We need 8,000,000 a year of a spring that clamps one wire, 0.5 to 6 mm², on a copper wall in a terminal block. It must hold 4 mm² against 60 N and let wires push in from above.

Datum: a point on the copper's top face, below a housing post; mm.

- Copper window: 3.7 wide. Its inboard wall, 0.55 outboard of the datum, is 2.95 deep and has a notch 2.6 wide, cut back to 0.15.
- Contact wall: 6.65 outboard at 1 below the top, leaning 14° inboard as it goes down.
- Post: 0.8 outboard to 1.4 inboard, up to 6.6 above. Its tail stops an opening leg at 1.65 outboard, about 1 above.
- Chamber: 5.6 deep across the strip, 7.8 high, to 2.8 inboard. Below the copper's top there is 3.9 at the inboard wall.

A 3.5 x 0.5 screwdriver opens it from above. Dry cabinet air, warm from the current.

A loop round the post gives a long bending length in this chamber. Both legs go down into the copper window, so the copper takes the clamping force. The strip is 0.38 mm extra-hard 301 stainless, blanked and formed on a multi-slide, then stress relieved.

The bow is 5.3 mm wide, inside the 5.6 mm chamber, and the legs are 3.5 mm wide for the 3.7 mm window. At an estimated 15 N on 4 mm² the bow bears 15 x 9.2 / 0.128 = 1,080 MPa. Inside radii are at least 1.56 mm, four thicknesses.

Friction from 15 N cannot hold 60 N. The clamping leg therefore slants down to the contact wall and ends in a square edge, which a pull draws tighter. The other leg has a 2.4 mm neck in the notch. Its shoulders stand on the copper, and its 3.5 mm head hooks underneath to take the pull. Whether the edge bites well enough needs a pull test.

The part in FreeCAD (millimetres):

```python
"""Clamp spring. Both legs press on the same collar; the heel's head takes a pull on the wire, and the square edge of the tip bites it."""

import math
import FreeCAD as App
import Part
from FreeCAD import Vector

BAR_W = 5.5
HEEL_H = 2.95
HEEL = -0.15
EDGE_R = 0.2  # corners of the blanks
CLAMP_T, CLAMP_HEADING, CLAMP_R = 0.38, 90, 1.75
CLAMP_WIDTHS, CLAMP_TAPER = (3.5, 5.3), (1.2, 5)  # widest where it is bent hardest
NECK_W, NECK_Z, HEAD_H = 2.4, (-HEEL_H - 0.1, 0.05), 0.6  # the heel's head hooks under the collar and its shoulders stand on the bar
CLAMP_START = (HEEL - CLAMP_T / 2, NECK_Z[0] - HEAD_H)
CLAMP_RUNS = [(3.75, -33, CLAMP_R), (3.5, 191, 2.1), (2.3, -5, CLAMP_R), (4.4, -14, CLAMP_R), (1.9, 0, 0)]


def mirrored(points):
    return [(-p[0], *p[1:]) for p in reversed(points)]


def left(heading):
    """The unit vector to the left of a heading in the XZ plane."""
    angle = math.radians(heading)
    return Vector(-math.sin(angle), 0, math.cos(angle))


def strip_profile(start, heading, runs, thickness):
    """The face of a bent strip seen from its side, in the XZ plane."""
    point = Vector(start[0], 0, start[1])
    out, back = [], []  # two points for a line, three for an arc
    sides = ((out, thickness / 2), (back, -thickness / 2))
    for straight, turn, radius in runs:
        end = point + left(heading - 90) * straight
        for pieces, s in sides:
            pieces.append([point + left(heading) * s, end + left(heading) * s])
        point = end
        if turn:
            r = math.copysign(radius, turn)
            centre = point + left(heading) * r
            for pieces, s in sides:
                pieces.append([centre - left(heading + turn * f) * (r - s) for f in (0, 0.5, 1)])
            heading += turn
            point = centre - left(heading) * r
    outline = out + [[out[-1][-1], back[-1][-1]]]
    outline += [piece[::-1] for piece in reversed(back)] + [[back[0][0], out[0][0]]]
    curves = [Part.Arc(*piece) if len(piece) == 3 else Part.LineSegment(*piece) for piece in outline]
    return Part.Face(Part.Wire([curve.toShape() for curve in curves]))


def leaf(profile, widths, taper):
    """A bent strip whose legs are narrowed to enter the bar."""
    beyond = taper[1] - taper[0]
    side = [(widths[0] / 2, taper[0] - 2 * beyond), (widths[0] / 2, taper[0]), (widths[1] / 2, taper[1]), (widths[1] / 2, taper[1] + beyond)]
    strip = profile.translated(Vector(0, -widths[1], 0)).extrude(Vector(0, 2 * widths[1], 0))
    reach = profile.BoundBox.DiagonalLength
    points = [Vector(-reach, y, z) for y, z in side + mirrored(side)]
    blank = Part.Face(Part.makePolygon(points + points[:1])).extrude(Vector(2 * reach, 0, 0))
    return strip.common(blank)


spring = leaf(strip_profile(CLAMP_START, CLAMP_HEADING, CLAMP_RUNS, CLAMP_T), CLAMP_WIDTHS, CLAMP_TAPER)

notch = Part.makeBox(
    2 * CLAMP_T, BAR_W - NECK_W / 2, NECK_Z[1] - NECK_Z[0],
    Vector(CLAMP_START[0] - CLAMP_T, NECK_W / 2, NECK_Z[0]),
)
notch = notch.makeFillet(EDGE_R, [e for e in notch.Edges if e.BoundBox.XLength > CLAMP_T])
spring = spring.cut(notch).cut(notch.mirror(Vector(0, 0, 0), Vector(0, 1, 0)))

result = spring.removeSplitter()
Part.show(result)
```
